The chuck of a drilling head is released by hand for each drill change; this part holds it in its seat. Sizes in mm from the housing's front face, positive toward the drill.

- Turning core: land 75.94 across up to 3, then thread M75 × 1.5 from 6 to 16, where the core ends
- Chuck: flange 64 across, front face at 17; ahead of it a shoulder 52 across, up to 23.5
- The still housing has a seal gap 76 across at its face. Spray must not hit it directly.
- Thrust of 2 kN presses the chuck into its seat, not out of it.
- 8,000 rpm; the front plane for balancing the head to G2.5 must lie here
- Tightened with a hook spanner
- Coolant outside
- 20 a year

It is a union nut: a thread on the core and an inward lip on the chuck's flange. I turn it from 42CrMo4, mill the notches, and phosphate it against rust and seizing.

The lip is 6.5 thick with a 52.6 bore, 0.3 clear of the chuck's shoulder. It bears on the flange at 17, 1 mm ahead of the core's end, so it always clamps the chuck first. Eight millimetres of thread engage. A 75.95 mm bore at the rear pilots on the core's land with 0.01 play. A plain 76 bore would leave 0.06, too loose for G2.5: the ring weighs 0.55 kg and comes off at each drill change, so it could go back 0.06 to one side, which is 33 g·mm. At 8,000 rpm G2.5 allows 3 g·mm per kilogram, under 18 even if all 6 kg of the head turned. So the bore is finished to its own core's land and measured after phosphating; 0.01 play shifts the balance by 5.5 g·mm at most.

The outside is 95 across and starts 0.5 from the housing, so it roofs the seal gap. Four notches, 10 wide and 3.5 deep, take the spanner and leave 6 mm to the pilot bore; their long edges are chamfered.

Twelve holes on a 90 circle are tapped M3 below a plain mouth. Set screws go in where balancing asks for them.

CAD program (FreeCAD, mm):

```python
"""Nose ring. A union nut, M75 x 1.5, that clamps the chuck's flange."""

import math
import FreeCAD as App
import Part
from FreeCAD import Vector

BREAK, LEAD = 0.3, 0.5
PITCH = {2.5: 0.45, 3: 0.5, 4: 0.7, 5: 0.8, 10: 1.5}
RING_D, RING_BACK, RING_FACE, RING_BORE = 95, 0.5, 23.5, 52.6
NOTCHES, NOTCH_W, NOTCH_R, NOTCH_ANGLE = 4, 10, 44, 45
NOTCH_LIP = math.sqrt(RING_D ** 2 - NOTCH_W ** 2) / 2  # where a flank meets the rim; that edge is broken
BALANCE_HOLES, BALANCE_CIRCLE, BALANCE_D = 12, 90, 3.5
BALANCE_MOUTH = 4
BALANCE_DEPTH = 14
BALANCE_SCREW = (3, 8)
RING_THREAD = 75
LAND_D = 76
PILOT_BORE = 75.95  # finished to its own core's land, 75.94: more play would spoil G2.5 at a drill change
LAND_FRONT = 3
RELIEF_W = 3
FLANGE_FRONT = 17


def polar(radius, angle):
    """x and y of a point at this radius and angle."""
    return radius * math.cos(math.radians(angle)), radius * math.sin(math.radians(angle))


def circle_of(diameter, count, first=0):
    return [polar(diameter / 2, first + 360 * k / count) for k in range(count)]


def half_section(*corners):
    """The face to revolve about z. A corner is (diameter, z) or (diameter, z, chamfer)."""
    points = [Vector(d / 2, 0, z) for d, z, *_ in corners]
    outline = []
    for i, (d, z, *edge) in enumerate(corners):
        corner = points[i]
        if edge:
            for neighbour in (points[i - 1], points[(i + 1) % len(points)]):
                direction = (neighbour - corner).normalize()
                outline.append(corner + direction * edge[0])
        else:
            outline.append(corner)
    return Part.Face(Part.makePolygon(outline + [outline[0]]))


def revolved(section):
    return section.revolve(Vector(0, 0, 0), Vector(0, 0, 1), 360)


def blind_hole(d, depth, pitch=0.0, point=140):
    """Cutter for a hole from z = 0 down, with the drill's point. With a pitch it is tapped to depth and drilled two pitches further."""
    core, bottom = d - pitch, -depth - 2 * pitch
    step = [(d, -depth), (core, -depth)] if pitch else []
    return revolved(half_section(
        (0, 0), (d, 0), *step, (core, bottom), (0, bottom - core / 2 / math.tan(math.radians(point / 2)))))


BALANCE_AT = circle_of(BALANCE_CIRCLE, BALANCE_HOLES, -NOTCH_ANGLE)


def nose_ring_section():
    thread_start, thread_end = LAND_FRONT + 1.5, FLANGE_FRONT - RELIEF_W
    return half_section(
        (RING_D, RING_FACE, LEAD), (RING_D, RING_BACK, BREAK), (PILOT_BORE, RING_BACK, LEAD), (PILOT_BORE, thread_start), (RING_THREAD, thread_start),
        (RING_THREAD, thread_end), (LAND_D, thread_end), (LAND_D, FLANGE_FRONT), (RING_BORE, FLANGE_FRONT, LEAD), (RING_BORE, RING_FACE))


nut = revolved(nose_ring_section())

# A notch, its flanks flared where they break the rim
lip, half = NOTCH_LIP - BREAK, NOTCH_W / 2
outline = [(NOTCH_R, -half), (lip, -half), (lip + 1, -half - 1), (lip + 1, half + 1), (lip, half), (NOTCH_R, half), (NOTCH_R, -half)]
notch = Part.Face(Part.makePolygon([Vector(x, y, RING_BACK) for x, y in outline]))
notch = notch.extrude(Vector(0, 0, RING_FACE - RING_BACK))
nut = nut.cut([notch.rotated(Vector(0, 0, 0), Vector(0, 0, 1), 360 * k / NOTCHES) for k in range(NOTCHES)])

mouth = Part.makeCylinder(BALANCE_D / 2, BALANCE_MOUTH, Vector(0, 0, -BALANCE_MOUTH))
tapped = blind_hole(BALANCE_SCREW[0], BALANCE_DEPTH, PITCH[BALANCE_SCREW[0]])
balance_hole = mouth.fuse(tapped).removeSplitter()
nut = nut.cut([balance_hole.translated(Vector(x, y, RING_FACE)) for x, y in BALANCE_AT])

result = nut.removeSplitter()
Part.show(result)
```
